This bar ties a tripod's leg to a collar at the foot of the post. It hinges on 5 mm rivets, one in the middle of the collar's fork and one through the leg, 64 mm apart. The leg's near face lies 2 mm to one side of the fork's centre plane, with a 1 mm washer between leg and brace. When the tripod folds, the leg swings down until the two lie almost parallel and overlap edgewise. With the legs fully spread, the brace pulls with 950 N. It must be bright-plated, and 60,000 a year are needed.

A tie between two rivets can be plain flat bar: structural steel, 14 x 4 mm, pierced, trimmed and cranked in a progressive die, then chromed.

The washer sets the outer end 1 mm to the other side of the fork's plane. A single step of 1 mm would do for the open tripod, but when folded it would leave the brace less than 1 mm from the leg's flat. So the bar bows out to about 4.3 mm between its ends and comes back, which opens a gap of some 4 mm at the crest. Beside the fork the bar is still straight, and its face is level with the leg's, 2 mm from the fork's plane. There the gap is nil: in the last few degrees of folding the leg's edge slides over up to 3 mm of the brace's width, and may mark the chrome.

The bow costs some bending, since the pull then runs about 4 mm beside the metal: 950 N x 4 mm / 37 mm³ is 102 MPa, plus 17 MPa of direct pull. That is a third of the yield. The 5.1 mm holes keep 4.45 mm of metal at each edge, more than the bar's thickness, so they pierce cleanly.

The part in OpenSCAD (millimetres):

```openscad
// Brace.

$fn = 96;

RIVET_HOLE = 5.1;
SPACER_T = 1;  // nylon washer where two bars cross
BEND = 1.5;  // inside radius of the stepped bars, in thicknesses
LEG_W = 14;
LEG_T = 4;
BRACE_L = 64;
LEG_SIDE = -4;
BRACE_SIDE = LEG_SIDE + LEG_T + SPACER_T;
BRACE_PATH = [[0, 0], [15, 0], [31, 4.5], [49, BRACE_SIDE], [BRACE_L, BRACE_SIDE]];
path = BRACE_PATH;
width = LEG_W;
thick = LEG_T;
holes = [0, BRACE_L];
eps = 0.01;
bend_steps = 12;  // segments per bend

last = len(path) - 1;
start = path[0].x;
end = path[last].x;
side = path[last].y;
points = [
    [start - width, 0],
    for (i = [1 : last - 1]) path[i],
    [end + width, side]
];

function heading(a, b) = atan2(b.y - a.y, b.x - a.x);
function normal(angle) = [-sin(angle), cos(angle)];

// Arc round corner b, shifted to the left of the middle line by shift
function bend(a, b, c, r, shift) =
    let (
        from = heading(a, b),
        turn = heading(b, c) - from,
        s = sign(turn),
        centre = b + s * r / cos(turn / 2) * normal(from + turn / 2)
    )
    [for (i = [0 : bend_steps])
        centre + (shift - s * r) * normal(from + turn * i / bend_steps)];

// One face of the bar, seen from the side; both ends run along x
function face_line(shift) = [
    points[0] + [0, shift],
    for (i = [1 : last - 1])
        each bend(points[i - 1], points[i], points[i + 1], (BEND + 0.5) * thick, shift),
    points[last] + [0, shift]
];

module middle() {
    upper = face_line(thick / 2);
    lower = face_line(-thick / 2);
    polygon([
        each lower,
        for (i = [len(upper) - 1 : -1 : 0]) upper[i]
    ]);
}

module outline() {
    difference() {
        hull()
            for (x = [start, end])
                translate([x, 0]) circle(d = width);
        for (x = holes)
            translate([x, 0]) circle(d = RIVET_HOLE);
    }
}

module bar() {
    intersection() {
        linear_extrude(height = width + 2 * eps, center = true)
            middle();
        rotate([90, 0, 0])
            linear_extrude(height = 2 * width, center = true)
                outline();
    }
}

bar();
```
